Last in a microscope stand's arm, this part turns on a level-swinging wrist pivot and holds a tilting head whose shank rolls about a level axis. From the wrist axis and the underside: a pin 18.04 across is pressed 25.5 up into it; the shank's axis lies 16 up, with a bearing land 17.94 across from 22 to 46 mm out, a 16 mm neck from there to 74, and a 24 mm root from 74 outwards that also holds a loose jaw; the tilt axis is at 101, and a post 25 across hangs there. A bought knob's M8 stud presses sideways on the neck at 67 with 1,560 N, and an M5 dog screw from below enters the land's groove at 34; the microscope that the post carries weighs 5 kg, 150 mm off the post, and 1,000 are made a year.

Two bores at right angles share this block, and the wall between them sets the layout. The pin's seat is blind, 18 across and 25.5 deep from below. The shank's bore, also 18, comes in from the end; its drill point stops about 5.7 mm short of the seat.

The block is milled from 6061-T6 bar and anodised, 34 wide and 32 high. That leaves 8 mm beside the bore, one diameter of thread for the M8 knob, and 7 mm below it for the M5 dog screw.

The end face stands at 85, 16 short of the tilt axis, so that the hanging post clears it. A socket 25 across and 11 deep takes the 24 mm root and shuts in the jaw's tail; the thinnest wall there is 3.5 mm. The bore is kept whole rather than split, because the knob cocks the shank's land in it and needs no clamping slit. The wrist end is round, about the pin.

The part in CadQuery (millimetres):

```python
"""Outer link."""

from math import radians, tan
import cadquery as cq

EDGE = 0.5
STUD_D = 8
LINK_H = 30
OUTER_L, OUTER_W, OUTER_H = 85, 34, 32
RECESS_H = 4.5
EYE_D = 18
EYE_L = LINK_H - RECESS_H
TILT_OUT = 16
FORK_BACK = 27
SOCKET_D = 25
SHANK_D = 18
SHANK_L = 52
LAND_L = 24
DOG_M = 5
ROLL_KNOB_IN = 18
FORK_END = FORK_BACK + SHANK_L
GROOVE_AT = FORK_END - LAND_L / 2
DOG_X = OUTER_L + TILT_OUT - GROOVE_AT
SOCKET_DEPTH = FORK_BACK - TILT_OUT
SHANK_BORE_L, SHANK_PILOT = SOCKET_DEPTH + SHANK_L + 1, SHANK_D - 0.25


def point(d):
    """Height of a twist drill's point."""
    return d / 2 / tan(radians(59))


def drilled(d, depth):
    """The room that a twist drill leaves, down from z = 0."""
    return (
        cq.Workplane("XZ")
        .polyline([(0, 0), (d / 2, 0), (d / 2, -depth), (0, -depth - point(d))])
        .close()
        .revolve(360, (0, 0), (0, 1))
    )


def outer_outline():
    """Round behind the wrist, square at the head."""
    w, r = OUTER_W / 2, 2 * EDGE
    return (
        cq.Workplane("XY")
        .moveTo(0, -w)
        .lineTo(OUTER_L - r, -w)
        .tangentArcPoint((r, r))
        .lineTo(OUTER_L, w - r)
        .tangentArcPoint((-r, r))
        .lineTo(0, w)
        .threePointArc((-w, 0), (0, -w))
        .close()
    )


head = cq.Workplane("YZ", origin=(OUTER_L, 0, OUTER_H / 2))
socket = head.circle(SOCKET_D / 2).extrude(-SOCKET_DEPTH)
shank_bore = head.circle(SHANK_D / 2).extrude(-SHANK_BORE_L)
pilot = (
    drilled(SHANK_PILOT, SHANK_BORE_L + 1)
    .rotate((0, 0, 0), (0, 1, 0), 90)
    .translate((OUTER_L, 0, OUTER_H / 2))
)
eye = cq.Workplane("XY").circle(EYE_D / 2).extrude(EYE_L)
dog = cq.Workplane("XY").center(DOG_X, 0).circle(DOG_M / 2).extrude(OUTER_H / 2)
stud = (
    cq.Workplane("XZ", origin=(OUTER_L - ROLL_KNOB_IN, 0, OUTER_H / 2))
    .circle(STUD_D / 2)
    .extrude(OUTER_W)
)

result = (
    outer_outline()
    .extrude(OUTER_H)
    .faces("<Z or >Z")
    .edges()
    .chamfer(EDGE)
    .cut(eye)
    .cut(socket)
    .cut(shank_bore)
    .cut(pilot)
    .cut(dog)
    .cut(stud)
)
```
